A mower's large stop button is pushed up by springs. This part frames the button and keeps it from coming out. Datum: the deck's top face, midway between the button's two guide posts; x forward, y sideways, in mm.

- Button: 94 wide, from x = -20 to +21; rear corners of 12 radius, front corners of 24, front edge bowed
- Its flange stands out 2.2 all round and is 2.5 thick. At rest the flange's top must lie 9.5 above the deck; it travels 6 down.
- Springs press it up with 8 N. A slap on the button is taken elsewhere.
- Deck: 3 thick, the roof of a sealed hull; 3.3 holes at x = -3, y = ±55.5, for 2.9 screws from below, each with a 0.5 nylon sealing washer under its head
- A lid begins at x = -30; in front, a moving post comes back to x = 30, 4 above the deck
- Rain and hose water that gets in must run out
- Full sun; 20,000 a year

The frame sees sun and water but only 8 N, so a thin ASA moulding does the job. ASA keeps its colour and toughness outdoors.

The ring follows the button's outline, stands 12 mm high and ends about 4 mm short of the moving post. Its cavity gives the flange about 0.7 mm of room all round. At 9.5 mm above the deck a lip 2.5 mm thick closes in to 0.6 mm from the button's outline and keeps the flange from rising further. The side wall is 2.2 mm thick.

Two bosses outside the ring, at y = ±55.5, take the screws from under the deck, so no screw head shows. Their 2.2 mm pilots are 8 mm deep and blind, so no water comes down through the bosses. Water that creeps under the frame can still reach the deck's holes; the nylon washers under the screw heads keep it out of the hull.

A notch 8 mm wide and 2 mm high at the front lets water out onto the deck. Everything inside opens downward, so one core forms cavity, pilots and drain without slides.

The part in build123d (millimetres):

```python
"""Button bezel. The brief's datum lies at x = 9, y = 0, z = 192 here."""

import math
from build123d import *

THIN = 2.5
DRAFT = 1
CORE_DRAFT = 0.5
SMALL_BOSS = 5.8
SMALL_PILOT = 2.2
DECK_Z = 192
BUTTON_PLAN = [(-11, 47, 12), (21, 47, 24), (32, 0, 70)]
BEZEL_Z = 204
BUTTON_X = 9
BEZEL_SCREWS = [(BUTTON_X - 3, y) for y in (-55.5, 55.5)]


def tan(degrees):
    return math.tan(math.radians(degrees))


def plan(half, grow=0):
    """An outline with round corners, symmetric about the x axis."""
    corners = [*half, *[(x, -y, r) for x, y, r in half[::-1] if y]][::-1]
    with BuildSketch() as outline:
        Polygon(*[c[:2] for c in corners], align=None)
        for x, y, r in corners:
            if r:
                fillet(outline.vertices().sort_by_distance((x, y, 0))[0], r)
        if grow:
            offset(amount=grow, kind=Kind.INTERSECTION)
    return outline.sketch


def drafted(outline, z0, z1, draft=DRAFT):
    """The outline at z0, drawn to z1 and narrowing on the way."""
    solids = [Solid.extrude_taper(f if f.normal_at().Z > 0 else -f, (0, 0, abs(z1 - z0)), draft) for f in outline.faces()]
    return [Pos(0, 0, z0) * (s if z1 > z0 else s.mirror(Plane.XY)) for s in solids]


def pegs(places, d, z0, z1, draft=CORE_DRAFT):
    """Bosses or cored holes of diameter d at z1, widening toward z0."""
    planes = [Plane((x, y, z0), z_dir=(0, 0, z1 - z0)) for x, y in places]
    return [Solid.make_cone(d / 2 + abs(z1 - z0) * tan(draft), d / 2, abs(z1 - z0), p) if draft else Solid.make_cylinder(d / 2, abs(z1 - z0), p) for p in planes]


with BuildPart() as bezel:
    add(drafted(plan(BUTTON_PLAN, 5.2), DECK_Z, BEZEL_Z))
    fillet(bezel.faces().sort_by(Axis.Z)[-1].edges(), 1.5)
    add(pegs(BEZEL_SCREWS, SMALL_BOSS + 2, DECK_Z, BEZEL_Z - 2, DRAFT))
    add(drafted(plan(BUTTON_PLAN, 3), DECK_Z, BEZEL_Z - THIN) + drafted(plan(BUTTON_PLAN, 0.6), BEZEL_Z - THIN, BEZEL_Z)
        + pegs(BEZEL_SCREWS, SMALL_PILOT, DECK_Z, BEZEL_Z - 4), mode=Mode.SUBTRACT)
    with Locations((BUTTON_X + 22, 0, DECK_Z)):  # drain
        Box(20, 8, 4, mode=Mode.SUBTRACT)

result = bezel.part
```
